- What it is for: the handle by which an operator lifts a sprung feed finger, with thumb and fingers.
- It screws onto a steel lever that ends in an M8 stud, 20 mm long, above a 9.6 mm stem. The stud's shoulder is 62 mm from the finger's pivot.
- It rides on a carriage that goes to and fro 763 times a minute over 57.6 mm, so it is shaken with up to 215 m/s² across its length. That peak comes at the rear end of the stroke, where the drive's short link (132 mm on a 24 mm crank) adds 17% to the 184 m/s² of a pure sine.
- The spring holds the finger on the wire with only about 2.1 N·m. Lever and finger already use part of that, so the grip may take 0.6 N·m at most.
- Hand force: up to 26 N.
- Oily hands and oil mist.
- Yearly need: 120.

Mass decides the material. I want a round grip about 18 mm thick and 71 mm long, for three fingers. In steel it would weigh 0.13 kg, with its middle 97.5 mm from the pivot: 0.13 × 215 × 0.0975 = 2.7 N·m. That is more than the spring has, and the finger would lift off the wire.

Acetal weighs 23 g in the same shape and takes 0.49 N·m. It also stands oil and cuts cleanly.

The grip is turned from black rod. Its lower end tapers to 12 mm, which still covers the stem's shoulder, and the upper edge is rounded by 3 mm for the palm. The M8 thread is 22 mm deep, so the 20 mm stud can't bottom before the shoulder seats. No mould is needed for 120 a year.

CAD program (FreeCAD, mm):

```python
"""Release grip."""

import FreeCAD as App
import Part
from FreeCAD import Vector

PITCH = 1.25  # M8
GRIP_L = 71
GRIP_STUD = 20

# Round body with a 3 mm chamfer at the bottom and a 3 mm round at the top
grip = Part.makeCylinder(9, GRIP_L - 3, Vector(0, 0, 3))
top = [e for e in grip.Edges if e.CenterOfMass.z > GRIP_L - 0.01]
grip = grip.makeFillet(3, top)
grip = grip.fuse(Part.makeCone(6, 9, 3)).removeSplitter()

# Blind M8 thread; the core hole goes three pitches further.
depth = GRIP_STUD + 2
thread = Part.makeCylinder(8 / 2, depth)
core = Part.makeCylinder(6.8 / 2, depth + 3 * PITCH)
grip = grip.cut(thread).cut(core)

result = grip
Part.show(result)
```
